This is the outer body of a battery-driven warehouse cart, 300 a year, knocked by pallets and feet. From the rear axle's middle (y rearward, z from the floor, mm), it stands on a deck at z 200, 690 wide from y -696 to 197. Four M6 nuts wait at x ±175, y -42 and 124, with their seats at z 615; a console on top hides them, adds M6 screws at x -100, y -42 and 124, and needs a way through for cables. Two batteries, together 360 wide from y -471 to -141, lift straight out in front of it, under a loose lid 446 x 520. Rear wheels 290 across turn at z 145. A mast stands at y 202, with a lift motor and cables reaching in between x -104 and 60, up to z 322. A steering handle 90 wide sweeps round (0, -522), its back 253 from it at z 235, 238 at z 425 and 200 at z 620, its middle up to 53° right and 48° left of straight ahead.

A hollow shell nearly 0.9 m long, at 300 a year, suits rotomoulding: the mould is light, and the wall is even without a core. HDPE takes knocks that would crack a glass-fibre laminate. I choose a 5 mm wall.

The shell narrows from about 690 mm at the deck to 480 mm near the top. This frees it from the mould, and the rounded nose stays inside the handle's sweep. Recessed flanks and a sunk nose panel break up the large faces. Outer edges have a 6 mm radius, so that the powder fills them.

It is moulded closed, and a router cuts the openings. The hatch is 390 mm wide, 15 mm more than the batteries on each side, and ends 3 mm behind them. A rim 9 mm high round it locates the lid without screws. Wheel arches of 156 mm radius leave 11 mm round the tyres. A notch at the rear clears the lift motor, and a 290 x 100 opening lies under the console.

CAD program (build123d, mm):

```python
"""Cover."""

import functools
import math
from build123d import *

COVER_WALL, COVER_Z, COVER_TOP, COVER_EDGE, COVER_VALLEY = 5, 200, 620, 6, 5
INNER_EDGE = 3  # radius inside the edges
COVER_ROWS = [(180, 347, -698, 198, 40, 2.25), (255, 341, -694, 196, 39, 2.3), (330, 331, -688, 194, 37, 2.4), (405, 317, -679, 192, 34, 2.5),
              (480, 299, -666, 190, 30, 2.65), (555, 274, -649, 188, 26, 2.8), (630, 236, -626, 186, 22, 2.9)]
FLANK_ROWS = [(330, 297, -722, 200, 30, 2.6), (390, 286, -712, 200, 30, 2.65), (450, 271, -700, 200, 30, 2.7),
              (510, 253, -686, 200, 30, 2.75), (570, 231, -669, 200, 30, 2.8), (630, 205, -649, 200, 30, 2.85), (690, 175, -626, 200, 30, 2.9)]
WAIST_Y = -380  # the sides begin to curve here
LEDGE = Plane((320, -400, 388), z_dir=(0.35, 0.02, 1))  # floor of the side recess
RECESS_END = Plane((325, -226, 380), z_dir=(0.55, -1, 0.68))
NOSE_PANEL_DEPTH, NOSE_PANEL_EDGE = 6, Plane((84, -696, 200), z_dir=(-1, -1, 0.26))
LID_SEAM = Plane((0, 0, 598), x_dir=(1, 0, 0), z_dir=(0, -0.06, 1))
DECK_STEP = Plane((0, -106, 605), z_dir=(0, -1, 0.1))
RIM_PLAN, RIM_H, RIM_DRAFT = (214, -624, -121, 26, 3.0), 9, (0.45, 0.45)  # the lid drops over this rim
HATCH = (390, (-590, -138), (110, 15))  # width, front and rear, their corner radii: the batteries lift straight out
ACCESS = (290, 100, 38, 20)  # under the console
REAR_NOTCH, NOTCH_R = (-104, 60, 322), 15  # for the lift motor's flange and the mast's cables
ARCH_R = 156
COVER_SCREWS = [(x, y) for x in (-175, 175) for y in (-42, 124)]
CONSOLE_SCREWS = [(-100, -42), (-100, 124)]
WHEEL_D = 290
AXLE_Z = WHEEL_D / 2
MAST_Y = (202, 374)
CLEAR = {3: 3.4, 4: 4.5, 5: 5.5, 6: 6.6, 8: 9, 10: 11, 12: 13.5, 14: 15.5, 16: 17}  # clearance holes
BIG = 3000
NOSE_TURNS = [math.pi * k / 16 for k in range(17)]


def nose(z, half, front, rear, corner, fullness):
    """Points along the full round nose of one row, from left to right, each with its outward direction."""
    found = []
    for t in NOSE_TURNS:
        u, v = (c * (abs(math.cos(t)) ** fullness + abs(math.sin(t)) ** fullness) ** (-1 / fullness) for c in (math.cos(t), math.sin(t)))
        outward = Vector(math.copysign(abs(u) ** (fullness - 1), u) / half, abs(v) ** (fullness - 1) / (front - WAIST_Y)).normalized()
        found.append((Vector(half * u, WAIST_Y + (front - WAIST_Y) * v, z), outward))
    return found


def outline(row, inset=0.0, leans=(0,) * len(NOSE_TURNS)):
    """A level section of the body: straight sides, the nose, two small rear corners. inset is measured square to the leaning wall."""
    points = [point - outward * inset * math.hypot(1, lean) for (point, outward), lean in zip(nose(*row), leans)]
    z, half, rear, corner = row[0], points[0].X, row[3] - inset, row[4] - inset
    edges = [Edge.make_spline(points, [Vector(0, s * (WAIST_Y - row[2] - inset), 0) for s in (-1, 1)], parameters=NOSE_TURNS, scale=False)]
    for s in (-1, 1):
        edges.append(Edge.make_line((s * half, WAIST_Y, z), (s * half, rear - corner, z)))
        edges.append(Edge.make_tangent_arc((s * half, rear - corner, z), (0, 1, 0), (s * (half - corner), rear, z)))
    return Wire([*edges, Edge.make_line((corner - half, rear, z), (half - corner, rear, z))])


def hull(rows, inset=0.0):
    """The smooth solid through the rows, or the one that lies inset under its skin."""
    sections = []
    for k, row in enumerate(rows):
        below, above = (nose(*rows[min(max(k + step, 0), len(rows) - 1)]) for step in (-1, 1))
        sections.append(outline(row, inset, [(b - a).dot(outward) / (b - a).Z for (a, outward), (b, _) in zip(below, above)]))
    return Solid.make_loft(sections)


def beyond(plane, shift=0.0):
    """All that lies on the outer side of a plane, which is first moved inward by shift."""
    return Solid.make_box(BIG, BIG, BIG / 2, Plane(plane.offset(-shift).location * Pos(-BIG / 2, -BIG / 2)))


def tapered(plan, drafts, *heights):
    """The rows of the lid or of its rim at these heights over the seam."""
    (half, front, rear, corner, fullness), (draft, rear_draft) = plan, drafts
    return [(z, half - z * draft, front + z * draft, rear - z * rear_draft, corner, fullness) for z in heights]


def ridges(body):
    """The sharp outer edges of the cover's body, between its skirt line and its uncut top."""
    found, faces = [], [(face, set(face.edges())) for face in body.faces()]
    for edge in body.edges().filter_by(lambda e: COVER_Z < (e @ 0.5).Z < COVER_ROWS[-1][0] - 1):
        normals = [face.normal_at(edge @ 0.5) for face, edges in faces if edge in edges]
        if normals[0].get_angle(normals[-1]) > 30 and not body.solid().is_inside(edge @ 0.5 + (normals[0] - normals[-1]) / 2):
            found.append(edge)
    return found


def creases(cutter, planes, inset):
    """The edges of a cutter that run where its planes meet each other or the hull."""
    count = lambda edge: sum(all(abs(plane.to_local_coords(edge @ t).Z + inset) < 0.01 for t in (0, 0.5, 1)) for plane in planes)
    return [edge for edge in cutter.edges() if count(edge) > (edge.geom_type == GeomType.LINE)]


@functools.cache
def cover_body(inset=0.0):
    """The body cover as a solid: hull, side recesses, sunk nose panel, console deck, and the lid's seat with its rim."""
    edge_r, valley, wedge = INNER_EDGE if inset else COVER_EDGE, COVER_VALLEY + inset, beyond(NOSE_PANEL_EDGE, inset)
    recess = (beyond(LEDGE, inset) & beyond(RECESS_END, inset) & Solid.make_box(300, 800, 400, Plane((110, -780, 335)))) - hull(FLANK_ROWS, inset)
    recess = recess.fillet(valley, creases(recess, (LEDGE, RECESS_END), inset))
    panel = (wedge & wedge.mirror(Plane.YZ) & Solid.make_box(400, 200, 520, Plane((-200, -780, 185)))) - hull(COVER_ROWS, inset + NOSE_PANEL_DEPTH)
    panel = panel.fillet(valley, [edge for edge in panel.edges() if edge.geom_type != GeomType.LINE and abs((edge @ 1 - edge @ 0).Z) > 400])
    seat = beyond(LID_SEAM, inset) & beyond(DECK_STEP, inset)
    seat = seat.fillet(valley, creases(seat, (LID_SEAM, DECK_STEP), inset))
    rim = hull(tapered(RIM_PLAN, RIM_DRAFT, -inset, RIM_H - inset), inset)
    seat -= LID_SEAM.location * rim.fillet(edge_r, rim.faces().sort_by(Axis.Z)[-1].edges())
    seat = seat.fillet(valley, next(wire for face in seat.faces() for wire in face.inner_wires()).edges())
    with BuildPart() as body:
        add(hull(COVER_ROWS, inset))
        add([recess, recess.mirror(Plane.YZ), panel], mode=Mode.SUBTRACT)
        fillet(ridges(body.part), edge_r)
        split(bisect_by=Plane.XY.offset(COVER_TOP - inset), keep=Keep.BOTTOM)
        add(seat, mode=Mode.SUBTRACT)
        fillet(ridges(body.part), edge_r)
    return body.part


def hatch():
    width, (front, rear), radii = HATCH
    with BuildSketch() as plan:
        with Locations((0, (front + rear) / 2)):
            Rectangle(width, rear - front)
        for end, radius in zip((0, -1), radii):
            fillet(plan.vertices().group_by(Axis.Y)[end], radius)
    return plan.sketch


with BuildPart() as cover:
    add(cover_body())
    split(bisect_by=Plane.XY.offset(COVER_Z))
    add(cover_body(COVER_WALL), mode=Mode.SUBTRACT)
    with BuildSketch(Plane.XY.offset(COVER_TOP)):
        add(hatch())
        width, length, middle, radius = ACCESS
        with Locations((0, middle)):
            RectangleRounded(width, length, radius)
        with Locations(*COVER_SCREWS, *CONSOLE_SCREWS):
            Circle(CLEAR[6] / 2)
    extrude(amount=-60, mode=Mode.SUBTRACT)
    with BuildSketch(Plane.YZ):  # wheel arches
        with Locations((0, AXLE_Z)):
            Circle(ARCH_R)
    extrude(amount=400, both=True, mode=Mode.SUBTRACT)
    with BuildSketch(Plane.XZ.offset(-MAST_Y[0])):
        with Locations((sum(REAR_NOTCH[:2]) / 2, COVER_Z)):
            RectangleRounded(REAR_NOTCH[1] - REAR_NOTCH[0], 2 * (REAR_NOTCH[2] - COVER_Z), NOTCH_R)
    extrude(amount=30, mode=Mode.SUBTRACT)

result = cover.part
```
